- Locates a wheeled cart or trolley against a rail fixed to the floor. The same piece serves all three vehicles.
- It hangs from the steel underside of the vehicle's rear, 90 mm above the floor. Its rear face meets the rail's upright face.
- Datum: the vehicle's centre line and the floor.
- The rail's pin is at the centre, 50 high. It is 20 mm across for its first 14 mm, then tapers. Sideways play: 0.3 mm. Height: 6 mm of float up and down.
- On the cart, M12 screws through the rail at 150 either side, 50 high, carry 1.8 kN each, one up and one down.
- On trolleys, magnets in the rail pull at 115 either side, 50 high.
- At least 15 mm must stay free above the floor.
- 300 a year, bumped at every docking.

The magnets need a plate they can attract, and the vehicle's underside is steel, so I weld on a flat plate of S235. It is laser cut, 340 wide, 70 high and 12 mm thick, and ends 20 mm above the floor.

The pin enters an upright slot, 20.3 mm wide and 32.3 high. It sets the vehicle sideways only, while the floor sets its height. The wide rear face lies on the rail and sets the vehicle square. At 12 mm the plate stays on the straight part of the pin, which is 14 mm long.

Two M12 threads lie 300 mm apart. The thickness gives each one full diameter of thread. The screws hold the vertical load by friction: 1.8 kN at a coefficient of 0.15 needs 12 kN of clamping force on each.

Trolleys leave the threads empty, so one plate suits every vehicle.

CAD program (CadQuery, mm):

```python
"""Dock plate. Hangs under a vehicle's rear; its slot takes the rail's pin.

Drawn lying flat: x = 0 is the vehicle's centre line, y the height above the floor, and z = 0 the rear face that meets the rail.
"""

import cadquery as cq

UNDERSIDE = 90
DOCK_LEVEL = 50
DOCK_PLATE, DOCK_PIN, DOCK_THREAD, DOCK_FLOAT, DOCK_CLAMPS = (340, 70, 12), 20, 12, 6, (-150, 150)

(wide, high, thick), hole = DOCK_PLATE, DOCK_PIN + 0.3

plate = (
    cq.Workplane("XY")
    .center(0, UNDERSIDE - high / 2)
    .rect(wide, high)
    .extrude(thick)
)
slot = (
    cq.Workplane("XY")
    .center(0, DOCK_LEVEL)
    .slot2D(2 * DOCK_FLOAT + hole, hole, 90)
    .extrude(thick)
)
threads = (
    cq.Workplane("XY")
    .pushPoints([(x, DOCK_LEVEL) for x in DOCK_CLAMPS])
    .circle(DOCK_THREAD / 2)
    .extrude(thick)
)

result = plate.cut(slot).cut(threads)
```
